- Datum: aircraft centreline y = 0, boom axis z = 0. The frame stands across a drone's body behind its parcel bay.
- Skin, 1.6 thick, bonded on up to about z = 21 and lifting off with the wing above that: outside half width 92, swelling to 102 low down; deck at z = 41, belly at -159, both sloping 3°.
- Side rails, 4 thick, inner faces at y = ±78.3, with tabs at z = -105 to -75 and -35 to -5.
- Hook rails, 4 thick, inner faces at y = ±22, pass through at z = -56 to -20. Their heads, z = -64 to -13, bear on the front face.
- Two door servos, 10 x 30, shafts at y = ±52, z = -88, 6 above the case's lower end; M3 lugs 11 below and 29 above the shaft.
- Door hinge bushes, 6 in diameter, at y = ±84, z = -140.
- Leads pass just above z = 0.
- An arrest pulls the hook rails aft with 1,200 N, shared with two other frames; take 400 N here.
- 60 a year, in a light airframe.

Everything behind the parcel meets at this frame, and nearly all of it is a matter of holes in one plane. A laser-cut sheet of 6 mm plywood does that and bonds well to rails and skin.

The outline follows the skin 0.1 mm inside it, for glue. Above z = 21, where the skin lifts off, 0.1 mm would be too little clearance for cut wood, so the edge there comes in by another 0.4 mm, to 0.5 mm. Slots have 0.25 mm of play. The hook rails' heads overlap their slots by about 8 mm below and 7 mm above, some 59 mm² each. With 200 N a rail, the bearing pressure is 3.4 MPa, which the plywood's face can take.

The same pull also bends the frame, and a single sheet is too weak for that. 200 N at 56 mm from each side rail makes 11.2 N m, and above and below each hook rail's slot only 27 mm of wood is left between the windows. That would give 69 MPa, where birch plywood is rated at about 50. So a second layer of the same 6 mm plywood is glued on the rear face, 88 mm wide and from z = -65 to -5, with the same two slots. It stays 1 mm back from both windows and clear of the servos' nuts. At each slot at least 24 mm of wood is then 12 mm thick, and the stress falls to about 19 MPa.

The servos drop through windows of 10.4 x 30.4 mm and are screwed by their lugs. The hinge holes are 6.1 mm and keep about 5 mm of wood to the rim.

Two large windows take out weight: 116 x 30 mm at the top, which also passes the leads, and 60 x 72 mm below, between the servos. Their corners have radii of 10 and 14 mm, so cracks have no sharp start.

The part in CadQuery (millimetres):

```python
"""Bay frame, drawn flat: x here is the brief's y, and y here is its z. The sheet's rear face lies at z = 0, its front face at z = 6; the second layer reaches back to z = -6."""

import math
import cadquery as cq

LEFT, RIGHT = 1, -1
SIDES = (LEFT, RIGHT)
GLUE = 0.1
POD_WALL = 1.6
CROWN = 3  # deck and belly fall away from the middle by this angle, which is the draft of the halves
NOSE_TIP = 369
POD_ROWS = [  # x, half width, top, bottom, upper corner (across, high), lower corner (across, high), bulge, chine
    (-375, 88, 36, -157, 26, 20, 31, 30, 3, 29),
    (-335, 92, 41, -159, 30, 24, 30, 30, 10, 29),
    (-310, 92, 46, -159, 30, 24, 30, 30, 10, 29),
    (-283, 92, 63, -159, 24, 22, 30, 30, 10, 29),
]
POD_HALF = 92
FRAME_T, RAIL_T, SLOT_PLAY = 6, 4, 0.25
BAY_FRAME = -334
PAD_T = 8
RAIL_Y = POD_HALF - POD_WALL - GLUE - PAD_T - RAIL_T
RAIL_TABS = [(-105, -75), (-35, -5)]
REAR_RAIL_Y = 22
REAR_RAIL_T = 4
REAR_RAIL = (-56, -20)
DOOR_AXIS = (84, -140)
DOOR_BUSH_D = 6
DOOR_SERVO_AT = (52, -88)
WING_SERVO = (30, 10, 35, 6)
LOOSE_Z, LOOSE_GAP = 21, 0.5  # above this height the skin lifts off, and the edge stays clear of it
DOUBLER = (-44, 44, -65, -5)  # a second layer on the rear face, against bending by the hook rails


def faired(rows, x):
    """The row at x, on smooth curves that pass through the given rows and never overshoot them."""
    k = max(i for i, r in enumerate(rows) if r[0] <= x)
    h = rows[k + 1][0] - rows[k][0]
    t = (x - rows[k][0]) / h

    def slope(i, c):
        p, q = ((rows[j + 1][c] - rows[j][c]) / (rows[j + 1][0] - rows[j][0]) for j in (max(i - 1, 0), min(i, len(rows) - 2)))
        return 2 * p * q / (p + q) if p * q > 0 else 0

    return [(1 + 2 * t) * (1 - t) ** 2 * rows[k][c] + t * (1 - t) ** 2 * h * slope(k, c) + t * t * (3 - 2 * t) * rows[k + 1][c]
            + t * t * (t - 1) * h * slope(k + 1, c) for c in range(1, len(rows[0]))]


def quarter(a, corner, b):
    """The poles of a quarter ellipse from a to b."""
    pull = 4 / 3 * math.tan(math.pi / 8)
    return [a, *((p[0] + (corner[0] - p[0]) * pull, p[1] + (corner[1] - p[1]) * pull) for p in (a, b)), b]


def pod_row(x, inset=0):
    """The pod's sizes at x, inset square to the skin."""
    def girth(v):
        return -math.sqrt(NOSE_TIP + 0.1 - v)

    rows = [(girth(r[0]), *r[1:]) for r in POD_ROWS]
    row, behind, ahead = (faired(rows, girth(x + dx)) for dx in (0, -1, 1))
    half, top, bottom = (row[i] - sign * inset * math.hypot(1, (ahead[i] - behind[i]) / 2) for i, sign in enumerate((1, 1, -1)))
    return half, top, bottom, *(r - inset for r in row[3:7]), *row[7:]


def pod_section(x, inset):
    """The pod's section at x, as thick as a frame: y across, z up."""
    half, top, bottom, upper_y, upper_z, lower_y, lower_z, bulge, chine = pod_row(x, inset)
    fall, wide = math.tan(math.radians(CROWN)), half + bulge
    high, low = top - half * fall, bottom + wide * fall
    fit = min(1, 0.95 * (high - low) / (upper_z + lower_z + chine))
    upper_y, lower_y = min(upper_y, 0.96 * half), min(lower_y, 0.96 * wide)

    shoulder = quarter((half - upper_y, high + upper_y * fall), (half, high), (half, high - upper_z * fit))
    bilge = quarter((wide, low + lower_z * fit), (wide, low), (wide - lower_y, low - lower_y * fall))
    knee, rise = bilge[0][1], chine * fit
    swell = [(half, knee + rise), (half + bulge / 2, knee + rise * 2 / 3), (wide, knee + rise / 3), bilge[0]]
    return (
        cq.Workplane("XY")
        .moveTo(0, top)
        .lineTo(*shoulder[0])
        .bezier(shoulder)
        .lineTo(*swell[0])
        .bezier(swell)
        .bezier(bilge)
        .lineTo(0, bottom)
        .close()
        .extrude(FRAME_T)
        .mirror("YZ", union=True)
    )


def window(x0, x1, y0, y1, r):
    return (
        cq.Workplane("XY")
        .moveTo((x0 + x1) / 2, (y0 + y1) / 2)
        .rect(x1 - x0, y1 - y0)
        .extrude(FRAME_T)
        .edges("|Z")
        .fillet(r)
    )


SERVO_LUGS = (-WING_SERVO[3] - 5, WING_SERVO[0] - WING_SERVO[3] + 5)

(y, z), (length, thick, _, shaft) = DOOR_SERVO_AT, WING_SERVO
tab = RAIL_TABS[0][1] - RAIL_TABS[0][0]

sheet = (
    pod_section(BAY_FRAME, POD_WALL + GLUE)
    .cut(window(-58, 58, -4, 26, 10))
    .cut(window(-30, 30, -138, -66, 14))
    # rail slots
    .pushPoints([(s * (RAIL_Y + RAIL_T / 2), (z0 + z1) / 2) for s in SIDES for z0, z1 in RAIL_TABS])
    .rect(RAIL_T + SLOT_PLAY, tab + SLOT_PLAY)
    .cutBlind(FRAME_T)
    # door servos and their screws
    .pushPoints([(s * y, z - shaft + length / 2) for s in SIDES])
    .rect(thick + 0.4, length + 0.4)
    .cutBlind(FRAME_T)
    .pushPoints([(s * y, z + lug) for s in SIDES for lug in SERVO_LUGS])
    .circle(3.4 / 2)
    .cutBlind(FRAME_T)
    # door pins
    .pushPoints([(s * DOOR_AXIS[0], DOOR_AXIS[1]) for s in SIDES])
    .circle((DOOR_BUSH_D + GLUE) / 2)
    .cutBlind(FRAME_T)
)

# trims the edge under the loose skin
loose = (
    cq.Workplane("XY")
    .box(220, 60 - LOOSE_Z, FRAME_T, centered=(True, False, False))
    .translate((0, LOOSE_Z, 0))
    .cut(pod_section(BAY_FRAME, POD_WALL + LOOSE_GAP))
)

# the second layer
x0, x1, y0, y1 = DOUBLER
doubler = cq.Workplane("XY").moveTo((x0 + x1) / 2, (y0 + y1) / 2).rect(x1 - x0, y1 - y0).extrude(-FRAME_T)

frame = (
    sheet.cut(loose)
    .union(doubler)
    # rear rail slots, through both layers
    .pushPoints([(s * (REAR_RAIL_Y + REAR_RAIL_T / 2), sum(REAR_RAIL) / 2) for s in SIDES])
    .rect(REAR_RAIL_T + SLOT_PLAY, REAR_RAIL[1] - REAR_RAIL[0] + SLOT_PLAY)
    .cutBlind(FRAME_T, both=True)
)

result = frame
```
